This is the rear wall of a bowl in which wafers are rinsed and spun at up to 2,800 rpm, and it carries the spindle and motor, about 7 kg, on its outer face. Measured from the bowl's axis, it meets the bowl's steel wall (305 mm bore, 2 mm thick), a drain channel 73.5 mm wide that reaches out to 190 mm, 11 degrees to the right of straight down, a 32 mm drain tube at 173 mm on the same line, and two upright supports whose inner faces stand 125 mm to either side, from 105 mm below the axis downward. The spindle has a 136 mm flange with a face O-ring, a 69.9 mm pilot and four holes on a 120 mm circle for M6 studs that this wall carries, and must stand square to the bowl while imbalance pulls round with 120 N about 100 mm in front of it; 200 a year, wetted by deionised water.

Everything at the bowl's rear end meets in one plane, so I laser-cut this wall from 8 mm 316L plate.

- **Outline:** the 317 mm disc stands 4 mm proud of the bowl's wall all round, which leaves a ledge for the weld. Below, it runs into a block 250 mm across that ends 200 mm under the axis. The block covers the drain channel, and its edges meet the supports along 95 mm.
- **Spindle seat:** welding warps the plate. The seat, 140 mm across and 0.5 mm deep, and the 70 mm pilot hole are therefore milled in one set-up after the bowl is welded. 7.5 mm of plate remains. The four M6 studs are welded onto the milled seat afterwards, at 45 degrees to the upright, so the wall needs no holes for them.
- **Load:** the imbalance gives 120 × 0.1 = 12 N m, or at most 12,000 / (2 × 60) = 100 N on a stud, when it points along two of them.
- **Drain:** a 32.2 mm hole, milled to size, locates the tube.
- **Clamping:** two 6.6 mm holes hold the plate for milling and welding. They lie outside bowl and channel, so they can't leak.

CAD program (CadQuery, mm):

```python
"""Bowl back, about the bowl's axis. Its outer face is z = 0; x runs to the right as seen from the bowl's mouth."""

from math import cos, radians, sin
import cadquery as cq

CLEAR = {3: 3.4, 4: 4.5, 5: 5.5, 6: 6.6, 8: 9}
CHANNEL_TURN = 11
SPOUT_D = 32
SPOUT_R = 173
SPOUT_AT = (SPOUT_R * sin(radians(CHANNEL_TURN)), -SPOUT_R * cos(radians(CHANNEL_TURN)))
BACK_T, BACK_D, BACK_V, BACK_HOLE_D = 8, 317, -200, 70
BACK_SEAT_D, BACK_SEAT_DEPTH = 140, 0.5  # the spindle's seat, faced after the bowl is welded
SPOUT_HOLE_D, JIG_HOLES = SPOUT_D + 0.2, [(s * 100, -175) for s in (-1, 1)]
CHEEK_U = 125

skirt = (
    cq.Workplane("XY")
    .box(2 * CHEEK_U, -BACK_V, BACK_T, centered=(True, False, False))
    .translate((0, BACK_V, 0))
)
seat = cq.Workplane("XY").circle(BACK_SEAT_D / 2).extrude(BACK_SEAT_DEPTH)

back = (
    cq.Workplane("XY")
    .circle(BACK_D / 2)
    .extrude(BACK_T)
    .union(skirt)
    .cut(seat)
    .faces(">Z")
    .workplane(origin=(0, 0, 0))
    .hole(BACK_HOLE_D)
    .pushPoints([SPOUT_AT])
    .hole(SPOUT_HOLE_D)
    .pushPoints(JIG_HOLES)
    .hole(CLEAR[6])
)

result = back
```
